Customers read fault codes on a drive's small red display and set it with four keys. Both need a lid that keeps dust and stray fingers off, lets the digits show when shut, and stays open where it is left.

x runs right across the 41 mm front, y up, z outward. The sunken panel lies at z 141.5, between y 135 and 160; the keys reach z 143, and the front round it is at z 145. Hinge pins, 3 mm in diameter and 2.3 long, point outward from faces at x 3.1 and x 37.9, on the axis y 157, z 139.8. Each carries a 3 x 1 O-ring against its face. Outside these faces the panel is notched from y 153.5 to its upper end, down to z 137. At x 21 the panel has a slot, 6.2 wide and reaching up to y 138.3, beside a lip whose edge is at y 135.06 and whose underside is at z 138.

It is opened by one finger, past 90°. 20,000 a year.

The digits must show through, so the lid is smoked polycarbonate, which is also tough enough for a latch that bends. The top is 1.5 mm thick, flush with the front, and clears the keys by 0.5 mm.

Two ears with 3.2 mm eyes turn on the pins. Each leaves 0.8 mm to the face behind it, where the 1 mm O-ring sits. The squeezed ring brakes the lid at any angle. The top must bow for the ears to pass the pins; that needs trying.

A tongue 5.4 mm wide and about 1 mm thick enters the slot, and its bead hooks 0.4 mm under the lip. The bead lies 2.7 mm below the hinge axis, so as the lid rises it swings another 0.16 mm towards the lip, and the tongue must bend 0.57 mm. Over 6.4 mm of length, at 1.1 mm thick, that strains it by 1.5 × 1.1 × 0.57/6.4² = 2.3 %, just under the 2.4 % that polycarbonate bears when bent often. The bead's sloped top lets a pull release it.

A hollow grip at the lower right corner stands 2.3 mm above the front for the finger. Slides form the ears with their eyes.

CAD program (FreeCAD, mm):

```python
"""Display cover. As it lies when shut."""

import math
import FreeCAD as App
import Part
from FreeCAD import Vector

SHUT_OFF = 3                            # edges lean so far where the halves of a mould shut on each other
FRONT_W = 41
DEPTH = 145
PANEL_Y, PANEL_Z = 135, 141.5           # the sunken display panel
LATCH_X, LATCH_W = 21, 5.4
CATCH_Z, BEAD = 138, (0.65, 0.9)        # the lip under the panel; the latch's bead, and the length of its ramp
HINGE = (157, 139.8)
EAR_R = 2.6
EAR_T = 1.9
LID_T = 1.5
HINGE_EYE = 3.2
LID_SIDE, LID_FROM, LID_TO, GRIP = 0.4, PANEL_Y + 0.3, 158.2, (32, 6, 2.3)   # the finger grip: from x, length, height
tan = lambda degrees: math.tan(math.radians(degrees))


def across(points, x, width):
    """A prism along x, its outline through points (y, z)."""
    corners = [Vector(x, y, z) for y, z in points]
    return Part.Face(Part.makePolygon(corners + corners[:1])).extrude(Vector(width, 0, 0))


def panel(x0, x1, y0, y1, z, height):
    """A block on level z, its sides drafted inwards by 1 degree going up."""
    d = height * tan(1)
    block = Part.makeWedge(x0, z, -y1, -y1 + d, x0 + d, x1, z + height, -y0, -y0 - d, x1 - d)
    return block.rotated(Vector(0, 0, 0), Vector(1, 0, 0), 90)


lid_front = lambda z: LID_FROM + (z - CATCH_Z) * tan(SHUT_OFF)
lid_back = lambda z: LID_TO - (z - DEPTH + LID_T) * tan(SHUT_OFF)

x0, x1, under, (hinge_y, hinge_z), (grip_x, grip_l, grip_h), (bead, ramp) = LID_SIDE, FRONT_W - LID_SIDE, DEPTH - LID_T, HINGE, GRIP, BEAD

# the ear's round runs into the leaning back of the lid at height meet_z
lean = tan(SHUT_OFF)
reach = lid_back(hinge_z) - hinge_y
meet_z = hinge_z + (reach * lean + math.sqrt(EAR_R**2 * (1 + lean**2) - reach**2)) / (1 + lean**2)

ear_front = Vector(x0, hinge_y - EAR_R, hinge_z)
ear_back = Vector(x0, lid_back(meet_z), meet_z)
ear = Part.Arc(ear_front, Vector(x0, hinge_y, hinge_z - EAR_R), ear_back).toShape()
rest = Part.makePolygon([
    ear_back,
    Vector(x0, lid_back(DEPTH), DEPTH),
    Vector(x0, lid_front(DEPTH), DEPTH),
    Vector(x0, lid_front(PANEL_Z), PANEL_Z),
    Vector(x0, hinge_y - EAR_R, PANEL_Z),
    ear_front,
])
cover = Part.Face(Part.Wire([ear] + rest.Edges)).extrude(Vector(x1 - x0, 0, 0))
cover = cover.makeChamfer(0.4, [e for e in cover.Edges if e.BoundBox.ZMin > DEPTH - 0.01])
cover = cover.cut(Part.makeCylinder(HINGE_EYE / 2, x1 - x0, Vector(x0, hinge_y, hinge_z), Vector(1, 0, 0)))
cover = cover.cut(panel(x0 + EAR_T, x1 - EAR_T, LID_FROM - 5, LID_TO + 5, hinge_z - 3, under - hinge_z + 3))

# the finger grip, rooted inside the lid and trimmed flush with its front
root = 0.5
inset = root * tan(1)
grip = panel(grip_x + inset, x1 - inset, LID_FROM, LID_FROM + grip_l - inset, under + root, LID_T + grip_h - root)
cover = cover.fuse(grip)
low, high = CATCH_Z - 5, DEPTH + 5
cover = cover.cut(across([(lid_front(low), low), (lid_front(high), high), (LID_FROM - 5, high), (LID_FROM - 5, low)], x0 - 1, x1 - x0 + 2))
cover = cover.removeSplitter()
cover = cover.cut(panel(grip_x + LID_T, x1 - EAR_T - 0.1, LID_FROM - 1, LID_FROM + grip_l - LID_T, under, grip_h + 0.2))

# the latch: its bead springs under the edge of the slot
latch = across([(lid_front(under), under), (LID_FROM, CATCH_Z), (LID_FROM - bead, CATCH_Z - ramp), (LID_FROM - bead, CATCH_Z - ramp - 0.2), (LID_FROM + 0.1, CATCH_Z - 2.3),
                (LID_FROM + 1, CATCH_Z - 2.3), (lid_front(under) + 1.1, under)], LATCH_X - LATCH_W / 2, LATCH_W)
top, bottom = LATCH_W / 2, LATCH_W / 2 - 8.5 * tan(1)
sides = Part.makePolygon([
    Vector(LATCH_X - top, LID_FROM - 3, under),
    Vector(LATCH_X + top, LID_FROM - 3, under),
    Vector(LATCH_X + bottom, LID_FROM - 3, under - 8.5),
    Vector(LATCH_X - bottom, LID_FROM - 3, under - 8.5),
    Vector(LATCH_X - top, LID_FROM - 3, under),
])
latch = latch.common(Part.Face(sides).extrude(Vector(0, 6, 0)))

result = cover.fuse(latch).removeSplitter()
Part.show(result)
```
